Four aluminium busbars run up a steel duct and must be held lengthwise at one point, at mid-length, while their ends are free to grow. Design that holder.

Measured from the bars' plane and the duct's centre line:
- Bars are 4 mm wide and 8 mm deep, at ±13.5 and ±40.5 mm, and are laid in from the front.
- Each bar carries two pads on its right flank, standing out 2 mm and 7 mm deep. The holder stands between them, and they can be welded wherever it needs.
- The duct is 144.8 × 52.8 mm inside. In both back corners a gutter stands 5 mm in, from 62.9 mm off centre outward.
- An earth strip, 12 × 1.2 mm, lies on the back wall at −27 mm.
- The back wall has 3.4 mm screw holes at ±54 mm.

Joining lengths pushes the bars along with 300 N in all. A short circuit throws a bar sideways with 300 N. The poles work at 690 V and may reach 90 °C. One per length, 12,000 a year.

The push arrives 26 mm in front of the wall that has to take it, so the holder is tall, 32 mm, and screwed to that wall. Glass-filled PBT insulates, stays stiff at 90 °C and moulds in one shot.

It is a 2 mm web at mid-height with 2 mm walls above and below, parted through the web so that both sides draw cleanly. Slots 4.3 mm wide open to 12 mm mouths in front, and the bars drop in. Each pad lands on the wall beside its slot, on a strip about 1.7 × 7 mm. With 75 N a bar that is some 6 MPa. A spine behind the bars and a buttress behind each slot carry the load back. In a short circuit a bar bears sideways on the web's edge, at worst on 2 × 7 mm: some 21 MPa, which the plastic stands at 90 °C too. The holder's ends, 0.2 mm from the duct's sides, lead that force into them.

Two 6 mm bosses at ±54 mm take 2.9 mm tapping screws, each with 150 N of shear. Their pilots narrow from 2.6 mm with the draft. The push also tips the holder about its end edge, 16 mm from the screws: 300 × 26.4 / 16 is some 500 N, so each screw is pulled with 250 N as well. Over 8 mm of full thread, that shears the plastic with only some 4 MPa. The corners are cut away for the gutters, and a groove in the back clears the earth strip.

The model, in FreeCAD:

```python
"""Anchor comb."""

from math import radians, tan

import FreeCAD as App
import Part
from FreeCAD import Vector

WIDTH, DEPTH = 146, 54
POLES, POLE_PITCH = 4, 27
SIDES = (-1, 1)
WALL, RIB = 2, 1.6  # glass-filled mouldings
RIB_DRAFT = 0.6
PLAY, CLEAR = 0.2, 1  # round what is guided, and round what only passes
SMALL_R, ROOT_R = 1, 0.5  # in the corners of pockets, and at the roots of ribs
CELL_R = 1.5
CASING_T = 0.6
FACE_Y = DEPTH / 2
INSIDE_X, INSIDE_Y = WIDTH / 2 - CASING_T, FACE_Y - CASING_T
GUTTER_X, GUTTER_H, GUTTER_ANGLE = 66, 5, 60  # each seam stands in a gutter of the back, where the inner seaming roll runs
GUTTER_Y = FACE_Y - CASING_T / 2 - GUTTER_H
ANCHOR_X = 54
BAR_T = 4
BAR_W = 8
PE_X, PE_W, PE_T = -POLE_PITCH, 12, 1.2  # along the back wall
PE_GROOVE_W, PE_GROOVE_DEPTH = PE_W + 2 * CLEAR, PE_T + CLEAR / 2
INSULATOR_W = 2 * (INSIDE_X - PLAY)  # their ends lead the side force of a short circuit into the casing's walls
ANCHOR_T = 32
SLOT_W, SLOT_Y = BAR_T + 0.3, (BAR_W + PLAY) / 2
MOUTH_W, TOOTH_Y = 12, 12
BOSS_D = 7
SCREW_L = 13
SCREW_PILOT, SCREW_HOLE, SCREW_LEAD = 2.6, 3.2, 60  # the pilot narrows from its mouth by its draft


def slope(angle):
    return tan(radians(angle))


def both_sides(points):
    """The right half of an outline, followed by its left half."""
    return [*points, *[(-x, y) for x, y in reversed(points)]]


def recess(width, depth):
    """A shallow notch with sloping sides, in an edge that runs along x and looks up."""
    return both_sides([(width / 2 + depth, 0), (width / 2, -depth)])


def corners(face):
    """The points at which two straight edges meet at an angle, counterclockwise."""
    points = [vertex.Point for vertex in face.OuterWire.OrderedVertexes]
    triples = zip(points[-1:] + points[:-1], points, points[1:] + points[:1])
    bent = [b for a, b, c in triples if (b - a).getAngle(c - b) > 0.001]
    area = sum(a.x * b.y - b.x * a.y for a, b in zip(bent, bent[1:] + bent[:1]))
    return bent if area > 0 else bent[::-1]


def bends(points):
    """Each corner of a counterclockwise outline, with the outward normals of the edges before and after it."""
    normals = [(b - a).normalize().cross(Vector(0, 0, 1)) for a, b in zip(points, points[1:] + points[:1])]
    return list(zip(points, normals[-1:] + normals[:-1], normals))


def inset(points, distance):
    """The outline moved inward, with sharp corners."""
    return [p - (m + n) * (distance / (1 + m.dot(n))) for p, m, n in bends(points)]


def rounded(points, radius, z, growth=0):
    """A wire at that height with rounded corners, moved outward by the growth."""
    arcs = []
    for p, m, n in bends(points):
        r = radius if m.cross(n).z > 0 else -radius
        centre = p - (m + n) * (r / (1 + m.dot(n))) + Vector(0, 0, z)
        arcs.append([centre + d * (r + growth) for d in (m, (m + n).normalize(), n)])
    edges = []
    for arc, following in zip(arcs, arcs[1:] + arcs[:1]):
        edges.append(Part.Arc(*arc).toShape())
        edges.append(Part.LineSegment(arc[2], following[0]).toShape())
    return Part.Wire(edges)


def drafted(points, radius, z, height, draft):
    """An upright block with rounded corners that narrows upward by its draft."""
    top = rounded(points, radius, z + height, -height * slope(draft))
    return Part.makeLoft([rounded(points, radius, z), top], True, True)


def comb(height, rib):
    # Ribbed web with a slot for each bar; its ends stand on the gutters and against the casing's sides
    bars = [(i - (POLES - 1) / 2) * POLE_PITCH for i in range(POLES)]
    slot = both_sides([(MOUTH_W / 2, -TOOTH_Y), (SLOT_W / 2, -BAR_W / 2 - WALL), (SLOT_W / 2, SLOT_Y)])[::-1]
    back = (CASING_T + PLAY) / 2
    gutter_x, gutter_y = GUTTER_X - PLAY - back * slope(GUTTER_ANGLE / 2), GUTTER_Y - back
    end_x = gutter_x - (INSIDE_Y - gutter_y) / slope(GUTTER_ANGLE)
    right = bars[POLES // 2:]
    half = [(right[0] - MOUTH_W / 2, -INSIDE_Y)]
    half += [(bar + x, y) for bar in right for x, y in slot]  # short teeth in front; a groove on each side of the back clears the earth strip either way up
    half += [
        (right[-1] + MOUTH_W / 2, -INSIDE_Y),
        (end_x, -INSIDE_Y),
        (gutter_x, -gutter_y),
        (INSULATOR_W / 2, -gutter_y),
        (INSULATOR_W / 2, gutter_y),
        (gutter_x, gutter_y),
        (end_x, INSIDE_Y),
    ]
    half += [(x - PE_X, y + INSIDE_Y) for x, y in recess(PE_GROOVE_W, PE_GROOVE_DEPTH)]
    rim = [Vector(x, y, 0) for x, y in both_sides(half)]
    part = drafted(rim, ROOT_R, 0, height / 2, RIB_DRAFT)

    inner = inset(rim, rib)
    # a spine behind the bars, and a buttress from each slot to the back
    ribs = [Part.makePlane(INSULATOR_W, WALL, Vector(-INSULATOR_W / 2, SLOT_Y, 0))]
    ribs += [Part.makePlane(rib, DEPTH, Vector(bar - rib / 2, SLOT_Y, 0)) for bar in bars]
    cells = Part.Face(Part.makePolygon(inner + inner[:1])).cut(ribs)
    pockets = []
    for cell in cells.Faces:
        pocket = drafted(corners(cell), SMALL_R, WALL / 2, height / 2, -RIB_DRAFT)
        floor_edges = [e for e in pocket.Edges if e.CenterOfMass.z < WALL / 2 + 0.01]
        pockets.append(pocket.makeFillet(ROOT_R, floor_edges))
    part = part.cut(pockets)
    return part.fuse(part.mirror(Vector(0, 0, 0), Vector(0, 0, 1)))


# It stands between the bars' stops, and two screws lead their weight and the push of a joint into the casing
FORWARD = Vector(0, -1, 0)
bosses, holes = [], []
for side in SIDES:
    boss = Part.makeCylinder((BOSS_D - CLEAR) / 2, SCREW_L + RIB / 2, Vector(side * ANCHOR_X, INSIDE_Y - RIB / 2, 0), FORWARD)
    bosses.append(boss.makeFillet(CELL_R, [e for e in boss.Edges if e.CenterOfMass.y < INSIDE_Y - SCREW_L]))
    for hole, depth, taper in ((SCREW_PILOT, SCREW_L, RIB_DRAFT), (SCREW_HOLE, CLEAR, SCREW_LEAD / 2)):  # pilot holes and their lead-ins
        holes.append(Part.makeCone(hole / 2, hole / 2 - depth * slope(taper), depth, Vector(side * ANCHOR_X, INSIDE_Y, 0), FORWARD))

anchor = comb(ANCHOR_T, WALL).fuse(bosses).removeSplitter()
result = anchor.cut(holes)
Part.show(result)
```
